This link joins a welding robot's roll reducer to its forearm, 222 mm further out. Datum: the reducer's output face on the roll axis, x forward, z up, mm.

- Rear: eight M6 on a 66 circle, the first at 22.5°; Ø6 dowel at z 44. A guide tube's Ø52 flange stands 2.4 proud. The housing round the reducer is Ø186.
- Front, x 222: forearm spigot Ø50 × 4; four M8 at y ±34, z 0 and y ±26, z 50; Ø6 dowel at z 60. The forearm's end is 128 wide, z −48 to 80.
- Inside: a Ø20 torch cable and four Ø5 leads twist by ±150°.
- A 3 mm blade must find the roll zero on the −y side, at y −96. A gauge plate is screwed on there by two M3, at x 7, z ±8.
- Top: an M5 × 10 blanking screw at x 190, y −34, its head seated at z 62.

The forearm goes on after this link. Bending reaches 900 N m at most, twist 160 N m. Every gram loads the shoulder. Spatter and hose water; 400 a year.

Bending, twist and free room for cables all ask for a closed, hollow box. It is sand-cast in A356 round one core, with walls of about 8 mm along the sides. A round flange at the rear flows into the forearm's 128 mm wide outline at the front.

The eight M6 are the tight spot. On a 66 mm circle their heads lie inside the casting, so the front wall has eight Ø12 holes in line with them, and screws, washers and driver go in that way before the forearm covers them. A T-slot cutter, put in through the Ø46 rear bore, faces their seat and leaves 14 mm to clamp. It has to be a special one, Ø45 × 6 on a Ø10 neck: 17.5 mm off the axis the neck still clears the bore, and the rim reaches the edge of the Ø80 seat. A stock cutter's neck is about twice as thick and stops it short. At 10 kN each they hold 8 × 10 × 0.15 × 33 = 396 N m of twist, against 160.

Both dowels are pressed into this piece, so no press force goes through the reducer's bearing. A pad on the −y side carries the zero notch.

Bare metal at the two end faces would let hose water creep in at both seams, so each gets a thin film of anaerobic flange sealant, of a grade for aluminium, when the link is fitted. Metal still meets metal, so the screws keep their clamp, and neither face needs a groove. At the rear the film lies between Ø96 and Ø108, outside screws and dowel: the reducer's output ends at Ø110, and the case and housing beyond it don't turn with this link. At the front it runs outside screws, dowel and access holes. Whoever parts a joint cleans both its faces and lays a new film.

The model, in FreeCAD:

```python
"""Extension. J3 is the robot's elbow joint, J4 its roll joint."""

import math
import FreeCAD as App
import Part
from FreeCAD import Vector

FORE_LENGTH = 987.5
J4_FACE = 325                   # from J3 to the output face of the J4 reducer
DRAFT = 1.5
STOCK = 3                       # on cast faces that are machined
LEAD = 0.5                      # chamfer at seats and shaft ends
REAM_STOCK = 0.2                # on the diameter of a reamed hole
METRIC = {3: (0.5, 2.5), 5: (0.8, 4.2), 8: (1.25, 6.8)}        # pitch, drill
M6_CLEAR = 6.6
X, Y, Z = Vector(1, 0, 0), Vector(0, 1, 0), Vector(0, 0, 1)


def polar(r, angle):
    return r * math.cos(math.radians(angle)), r * math.sin(math.radians(angle))


def ring(pcd, count, start=0):
    return [polar(pcd / 2, start + 360 * k / count) for k in range(count)]


def corners(*points):
    """The circles that round the corners (x, y, r) of a polygon."""
    circles = []
    for before, (x, y, r), after in zip(points[-1:] + points[:-1], points, points[1:] + points[:1]):
        a = Vector(before[0] - x, before[1] - y, 0).normalize()
        b = Vector(after[0] - x, after[1] - y, 0).normalize()
        centre = Vector(x, y, 0) + (a + b) * (r / abs(a.cross(b).z))
        circles.append((centre.x, centre.y, math.copysign(r, b.cross(a).z)))
    return circles


def oblong(x0, x1, y0, y1, r):
    return corners((x0, y0, r), (x1, y0, r), (x1, y1, r), (x0, y1, r))


def tangents(circles):
    runs = []
    for (xa, ya, ra), (xb, yb, rb) in zip(circles, circles[1:] + circles[:1]):
        angle = math.atan2(yb - ya, xb - xa) - math.acos((ra - rb) / math.hypot(xb - xa, yb - ya))
        out = Vector(math.cos(angle), math.sin(angle), 0)
        runs.append((Vector(xa, ya, 0) + out * ra, Vector(xb, yb, 0) + out * rb))
    return runs


def outline(circles):
    """The wire of a band around circles."""
    runs, edges = tangents(circles), []
    for (p, q), (s, _), (x, y, r) in zip(runs, runs[1:] + runs[:1], circles[1:] + circles[:1]):
        centre = Vector(x, y, 0)
        middle = centre + ((q - centre) + (s - centre)).normalize() * abs(r)
        edges += [Part.LineSegment(p, q).toShape(), Part.Arc(q, middle, s).toShape()]
    return Part.Wire(edges)


def slab(circles, height, taper=DRAFT):
    """A cast shape: the outline rises from its parting with draft."""
    inset = height * math.tan(math.radians(taper))
    end = outline([(x, y, r - inset) for x, y, r in circles]).translated(Vector(0, 0, height))
    return Part.makeLoft([outline(circles), end], True, True)


def spline(points, first, last):
    """A cubic through points at even parameters, with the given derivatives at its ends."""
    n = len(points) - 1
    slopes = [first] + [Vector()] * (n - 1) + [last]
    for _ in range(40):
        for i in range(1, n):
            slopes[i] = ((points[i + 1] - points[i - 1]) * 3 - slopes[i - 1] - slopes[i + 1]) * 0.25
    poles = [points[0], points[0] + first * (1 / 3)]
    for i in range(1, n):
        poles.append(points[i] * 2 - points[i + 1] + (slopes[i] * 2 + slopes[i + 1]) * (1 / 3))
    poles += [points[n] - last * (1 / 3), points[n]]
    curve = Part.BSplineCurve()
    curve.buildFromPolesMultsKnots(poles, [4] + [1] * (n - 1) + [4], [float(k) for k in range(n + 1)], False, 3)
    return curve.toShape()


def cross_section(x, y0, y1, z0, z1, n, mid):
    """The outline across X at x, widest at height mid. n: 2 an ellipse, 3 full, 6 nearly square, above and below."""
    y, half, edges = (y0 + y1) / 2, (y1 - y0) / 2, []
    for high, power in zip((z1 - mid, z0 - mid), n):
        lean = math.tan(math.radians(2 * DRAFT)) * abs(high) / 2
        turns = [k * math.pi / 400 for k in range(401)]
        rise = [abs(math.sin(t)) ** (2 / power) if 0 < k < 400 else 0 for k, t in enumerate(turns)]
        fine = [Vector(x, y + (half - lean * r) * math.copysign(abs(math.cos(t)) ** (2 / power), math.cos(t)), mid + high * r) for t, r in zip(turns, rise)]
        run = [0]
        for a, b in zip(fine, fine[1:]):
            run.append(run[-1] + (b - a).Length)
        points = [fine[0]]
        for k in range(1, 12):
            s = run[-1] * k / 12
            i = sum(1 for r in run if r <= s) - 1
            points.append(fine[i] + (fine[i + 1] - fine[i]) * ((s - run[i]) / (run[i + 1] - run[i])))
        points.append(fine[-1])
        ways = [Vector(0, -lean, way * high).normalize() * (run[-1] / 12) for way in (1, -1)]
        edges.append(spline(points, *ways))
    return Part.Wire(edges)


def flowing(rows, mid=0, count=16):
    """A smooth solid along X through rows (x, y0, y1, z0, z1, n above, n below), lofted at even steps so that it doesn't bulge."""
    steps = [math.hypot(b[0] - a[0], max(abs(v - u) for u, v in zip(a[1:5], b[1:5]))) for a, b in zip(rows, rows[1:])]
    rates = [[(v - u) / h for u, v in zip(a, b)] for a, b, h in zip(rows, rows[1:], steps)]
    slopes = [rates[0], *([2 * p * q / (p + q) if p * q > 0 else 0 for p, q in zip(a, b)] for a, b in zip(rates, rates[1:])), rates[-1]]
    sections = []
    for i in range(count):
        s, k = i * sum(steps) / (count - 1), 0
        while k < len(steps) - 1 and s > steps[k]:
            s, k = s - steps[k], k + 1
        t, h = s / steps[k], steps[k]
        r = [(1 + 2 * t) * (1 - t) ** 2 * a + t * (1 - t) ** 2 * h * p + t * t * (3 - 2 * t) * b + t * t * (t - 1) * h * q for a, b, p, q in zip(rows[k], rows[k + 1], slopes[k], slopes[k + 1])]
        sections.append(cross_section(*r[:5], r[5:], mid))
    return Part.makeLoft(sections, True, False, False, 8)


def drilled(at, way, d, depth, core, deep):
    """A hole of diameter d over its core hole, which ends in a cone."""
    r = core / 2
    return Part.makeCylinder(d / 2, depth, at, way).fuse([
        Part.makeCylinder(r, deep - depth, at + way * depth, way),
        Part.makeCone(r, 0, r * math.tan(math.radians(20)), at + way * deep, way)])


def tap(at, way, m, depth):
    pitch, drill = METRIC[m]
    return drilled(at, way, m, depth, drill, depth + 3 * pitch)


def ream(at, way, d, depth):
    return drilled(at, way, d, depth, d - REAM_STOCK, depth + 1)


def seat(at, way, d, depth):
    return Part.makeCylinder(d / 2, depth, at, way).fuse(Part.makeCone(d / 2 + LEAD, d / 2, LEAD, at, way))


def tap_depth(m, length, grip):
    return math.ceil(length - grip + 1.5 * METRIC[m][0])


J4_RECESS = (52, 2.5)
J4_R = 93
ZERO_PAD = (14, 28, -96)                        # length, height, y
EXTENSION_LENGTH, EXTENSION_FLANGE = 222, 12
EXTENSION = [(11, -89, 89, -89, 89, 2, 2), (19, -78, 78, -76, 80, 2.1, 2.3), (33, -68, 68, -66, 74, 3, 3.6), (62, -64, 64, -62, 73, 5, 6),
             (180, -64, 64, -51, 73, 5, 6), (200, -64, 64, -49, 79, 4, 6), (EXTENSION_LENGTH + 5, -64, 64, -48, 80, 3.4, 6)]
EXTENSION_FLAT = [(38, 110, 3), (42, 70, 3), (60, 62, 40), (168, 62, 60), (196, 69, 3)]         # the flat in each side, from above
EXTENSION_GRIP, EXTENSION_BORE, J4_SEAT = 14, 46, (80, 6)       # the J4 output screws' seat is faced from behind, through the bore
EXTENSION_ROOM = [(EXTENSION_GRIP + STOCK, -46, 46, -46, 46, 2, 2), (40, -54, 54, -53, 60, 2.5, 3), (70, -54, 54, -53, 64, 2.8, 4), (170, -54, 54, -44, 64, 2.8, 4), (196, -46, 46, -41, 48, 2, 2)]
FOREARM_SPIGOT = 50
FOREARM_BACK = J4_FACE + EXTENSION_LENGTH - FORE_LENGTH
SCREW_SEAT_X = -418
SEAT_WASHER = 1.6
J4_OUTPUT_SCREWS = ring(66, 8, 22.5)
BLANKING_SCREW = Vector(190, -34, 62)
FOREARM_SPOTS = [(s * y, z) for y, z in ((34, 0), (26, 50)) for s in (1, -1)]
FOREARM_GRIP = SCREW_SEAT_X + SEAT_WASHER - FOREARM_BACK
DOWEL_D, DOWEL_DEPTH = 6, 9


def extension_flange():
    """The turned flange, with its rim rounded."""
    r, x0, x1, radius = J4_R - 1, -6, EXTENSION_FLANGE + 6, 3
    normal = Vector(r - 70, x1 - EXTENSION_FLANGE, 0).normalize()
    centre = Vector(EXTENSION_FLANGE - radius * (1 - normal.y) / normal.x, r - radius, 0)
    start, end = centre + normal * radius, centre + Y * radius
    middle = centre + (normal + Y).normalize() * radius
    sides = Part.makePolygon([end, Vector(x0, r, 0), Vector(x0, 0, 0), Vector(x1, 0, 0), Vector(x1, 70, 0), start])
    profile = Part.Wire(sides.Edges + [Part.Arc(start, middle, end).toShape()])
    return Part.Face(profile).revolve(Vector(), X, 360)


def extension_skin():
    length, height, y = ZERO_PAD
    pad = slab(oblong(-2, length + 1, -height / 2, height / 2, 2), -70 - y)
    pad = pad.rotated(Vector(), X, 90).translated(Vector(0, -70, 0))
    skin = extension_flange().fuse([flowing(EXTENSION, count=22), pad]).removeSplitter()
    side = [(-STOCK - 1.8, 110, 3), *EXTENSION_FLAT, (EXTENSION_LENGTH + STOCK + 1.5, 69, 3)]
    upper = slab(corners(*[(px, -py, r) for px, py, r in side], *side[::-1]), 100, taper=1.1)
    return skin.common(upper.fuse(upper.mirror(Vector(), Z)))


def extension_room():
    return flowing(EXTENSION_ROOM, count=10).fuse([
        Part.makeCylinder(EXTENSION_BORE / 2 - STOCK, 70, Vector(-40, 0, 0), X),
        Part.makeCylinder(FOREARM_SPIGOT / 2 - STOCK, EXTENSION_LENGTH + 5, Vector(30, 0, 0), X)])


def zero_marks(x, z):
    """Holes for the gauge plate that sets the J4 zero."""
    return [tap(Vector(x, ZERO_PAD[2], z + dz), Y, 3, 5) for dz in (-8, 8)]


def zero_notch(y, depth, length=6):
    """A notch from y outwards, which a 3 mm blade lines up with its mate at the roll zero."""
    r = 1.55
    end = Part.makeCylinder(r, depth + 0.5, Vector(-0.5, y - r, 0), X)
    return end.fuse(Part.makeBox(depth + 0.5, length, 2 * r, Vector(-0.5, y - r - length, -r)))


# both end faces are fitted with flange sealant, which isn't drawn
back, front = Vector(0, 0, 0), Vector(EXTENSION_LENGTH, 0, 0)
large = [
    Part.makeCylinder(J4_R + 7, 8, back, -X),
    seat(back, X, *J4_RECESS),
    Part.makeCylinder(EXTENSION_BORE / 2, EXTENSION_GRIP + STOCK + 1, back, X),
    zero_notch(ZERO_PAD[2] + 2, 5),
    Part.makeCylinder(J4_SEAT[0] / 2, J4_SEAT[1], Vector(EXTENSION_GRIP, 0, 0), X),
    Part.makeBox(2 * STOCK, 140, 141, Vector(EXTENSION_LENGTH, -70, -55)),
    seat(front, -X, FOREARM_SPIGOT, 28),
    Part.makeCylinder(5, 16, BLANKING_SCREW, Z),
]
holes = [Part.makeCylinder(M6_CLEAR / 2, EXTENSION_GRIP + SEAT_WASHER + 0.5, Vector(-0.5, y, z), X) for y, z in J4_OUTPUT_SCREWS]
holes.append(ream(Vector(0, 0, 44), X, DOWEL_D, DOWEL_DEPTH))
holes += [tap(front + Vector(0, y, z), -X, 8, tap_depth(8, 40, FOREARM_GRIP)) for y, z in FOREARM_SPOTS]
holes.append(ream(front + Vector(0, 0, 60), -X, DOWEL_D, DOWEL_DEPTH))
holes += [Part.makeCylinder(6, 28, front + Vector(0, y, z), -X) for y, z in J4_OUTPUT_SCREWS]
holes.append(tap(BLANKING_SCREW, -Z, 5, tap_depth(5, 10, 0)))
holes += zero_marks(7, 0)

extension = extension_skin().cut(extension_room())
for cutter in large:
    extension = extension.cut(cutter)
extension = extension.cut(holes)

result = extension.removeSplitter()
Part.show(result)
```
